- Left half, as seen from ahead of the nose, of the tailplane on a flat-bodied garden airplane.
- Datum: the forward of two 3 mm rivets in the fuselage's flat, upright side. The second is 15 mm aft at the same height.
- The rivets pass through the fuselage and a matching piece on its far side. They are closed with tools 8 mm across, which need room around each rivet.
- At the fuselage, the surface should stand 4 to 7 mm above the rivets. It should reach 45 to 60 mm outward.
- A gust puts about 0.3 N on it, 25 mm out.
- Red, outdoors all year; 3,000 a year.

The load is tiny: 0.3 × 25 / 3.4 = 2 MPa at the root. Strength doesn't set the thickness, so I take 0.8 mm galvanised steel, which is easy to cut and fold. The piece is laser cut, folded once, tumbled to take off the burr, then phosphated and powder coated red.

The root is 32 mm long and carries a flange 10 mm deep that lies on the fuselage. Its two holes are 3.3 mm, so a 3 mm rivet still passes after coating. They sit 5.5 mm below the top of the surface, which leaves just enough height under the fold for an 8 mm riveting tool.

The panel tapers outward with a swept, rounded leading edge and rises 4° toward its tip.

The model, in OpenSCAD:

```openscad
/*
Left tailplane, as seen from ahead of the nose.

X = 0 is the flange's face on the fuselage, and the piece reaches toward -X. Y runs aft, Z up.
Z = 0 is the fold's sharp outer corner. The brief's datum, the forward rivet, is at Y = 145, Z = -5.5.
*/

$fn = 96;

SHEET = 0.8;
BEND_R = 0.8;
TAIL_HOLE = 3.3;
TAIL_RISE = 4;
TAIL_FRONT = 136;
TAIL_BACK = 168;
TAIL_FLANGE = 10;
TAIL_FLANGE_R = 2;
TAIL = [[25, TAIL_FRONT, 55], [55, 157, 10], [51.5, 169, 6]];  // x, y, corner radius
TAIL_RIVETS = [[145, -5.5], [160, -5.5]];

ARC_STEPS = 24;
eps = 0.01;

// From the sharp outer corner of a bend to the start of its radius.
function setback(angle) = (BEND_R + SHEET) * tan(angle / 2);

function xy(p) = [p[0], p[1]];
function unit(v) = v / norm(v);

// Arc that rounds corner c, on the counterclockwise way from a to b.
function rounded(a, c, b, r) =
    let (
        u = unit(a - c),
        v = unit(b - c),
        half = acos(u * v) / 2,
        centre = c + unit(u + v) * r / sin(half),
        first = atan2(-u[1], -u[0]) - 90,
        turn = 180 - 2 * half
    )
    [for (i = [0 : ARC_STEPS])
        let (t = first + turn * i / ARC_STEPS)
        centre + r * [cos(t), sin(t)]];

module panel(start) {
    root_front = [start - eps, TAIL_FRONT];
    root_back = [start - eps, TAIL_BACK];
    corners = [root_front, for (c = TAIL) xy(c), root_back];

    rotate([0, -TAIL_RISE, 0])
        translate([0, 0, -SHEET])
            linear_extrude(SHEET)
                polygon([
                    root_front,
                    for (i = [0 : len(TAIL) - 1])
                        each rounded(corners[i], corners[i + 1], corners[i + 2], TAIL[i][2]),
                    root_back
                ]);
}

module bend(start, angle, length) {
    translate([BEND_R + SHEET, TAIL_FRONT, -start])
        rotate([-90, 0, 0])
            rotate([0, 0, 180])
                rotate_extrude(angle = angle)
                    translate([BEND_R, 0])
                        square([SHEET, length]);
}

module flange(start, length) {
    rotate([90, 0, 90])
        linear_extrude(SHEET)
            difference() {
                hull() {
                    for (y = [TAIL_FRONT + TAIL_FLANGE_R, TAIL_BACK - TAIL_FLANGE_R])
                        translate([y, -TAIL_FLANGE + TAIL_FLANGE_R])
                            circle(r = TAIL_FLANGE_R);
                    translate([TAIL_FRONT, -TAIL_FLANGE + TAIL_FLANGE_R])
                        square([length, TAIL_FLANGE - TAIL_FLANGE_R - start + eps]);
                }
                for (p = TAIL_RIVETS)
                    translate(p)
                        circle(d = TAIL_HOLE);
            }
}

module right_tailplane() {
    angle = 90 - TAIL_RISE;
    start = setback(angle);
    length = TAIL_BACK - TAIL_FRONT;

    union() {
        panel(start);
        bend(start, angle, length);
        flange(start, length);
    }
}

mirror([1, 0, 0])
    right_tailplane();
```
